- Running wheel of a 1.4 kg rover for broken lava. It must take knocks and carry steel hooks that bite on rock.
- Datum: wheel axis.
- Centre: a 25 mm boss. Fixing: four M3 screws on a 40 mm circle, through a stiff plate 120 mm across on one side.
- Hooks: 36, evenly spaced, of strip 0.8 x 3.5 mm with a 5 mm root to be potted in; they stand 2.5 mm out from a rim of 170 mm.
- Loads: 1,200 N on the rim in a fall, 212 N sideways when wedged.
- Rock up to 40 °C, sharp edges.
- Four are made each year, without money for tooling.

A rigid wheel would pass each knock straight to the shaft, and a brittle one would chip. Polyurethane of about 60 Shore D gives a little and resists cuts. Casting it round the hooks would need a mould for four discs a year, so I mill it from 8 mm cast plate in one set-up.

Each hook gets a slot 1 mm wide and 3.5 deep, open at the rim and at one face. The strip drops in from that face, with room for resin round it.

Six 30 mm holes at a radius of 54 mm take out about 40 g. They leave 24 mm between neighbours and 16 mm to the rim, of which the slots use 5.3.

The screw circle has sixteen holes where four are used, so the disc can be bolted on in steps of 22.5 degrees. The middle is 25.4 mm, an easy fit on the boss.

The model, in build123d:

```python
"""Wheel disc."""

import functools
import math
from build123d import *

DISC_D = 170
DISC_T = 8
LIGHT_HOLES, LIGHT_HOLE_D, LIGHT_HOLE_R = 6, 30, 54
RING_HOLES = 16
RING_R = 20
RING_PHASE = 11.25
HOOKS, HOOK_W, HOOK_T, HOOK_R, HOOK_BEND, HOOK_CLAW = 36, 3.5, 0.8, 1.2, 60, 1.5
HOOK_ROOT = 5
HOOK_SLOT = 1
BOSS_D = 25
BOSS_PLAY = 0.4
M3_CLEAR = 3.4
UP = (Align.CENTER, Align.CENTER, Align.MIN)
CUT = Mode.SUBTRACT


def polar(r, degrees):
    return r * math.cos(math.radians(degrees)), r * math.sin(math.radians(degrees))


def hook_tip():
    """The claw's outer corner, with the shank along x."""
    radius = HOOK_R + HOOK_T
    across, along = polar(HOOK_CLAW, HOOK_BEND)
    return (DISC_D / 2 + radius * math.sin(math.radians(HOOK_BEND)) + across, HOOK_R + HOOK_T / 2 - radius * math.cos(math.radians(HOOK_BEND)) + along)


HOOK_ANGLES = [k * 360 / HOOKS - math.degrees(math.atan2(*hook_tip()[::-1])) for k in range(HOOKS)]
SLOT_REACH = HOOK_ROOT - 0.2  # to the middle of a slot's round end


def hook_places():
    return [Rot(0, 0, angle) * Pos(DISC_D / 2, 0, 0) for angle in HOOK_ANGLES]


@functools.cache
def make_wheel_disc():
    with BuildPart() as disc:
        Cylinder(DISC_D / 2, DISC_T, align=UP)
        Hole((BOSS_D + BOSS_PLAY) / 2)
        with PolarLocations(LIGHT_HOLE_R, LIGHT_HOLES):
            Hole(LIGHT_HOLE_D / 2)
        with PolarLocations(RING_R, RING_HOLES, RING_PHASE):
            Hole(M3_CLEAR / 2)
        with BuildSketch(), Locations(*hook_places()):
            SlotCenterToCenter(2 * SLOT_REACH, HOOK_SLOT)
        extrude(amount=HOOK_W, mode=CUT)
    return disc.part


result = make_wheel_disc()
```
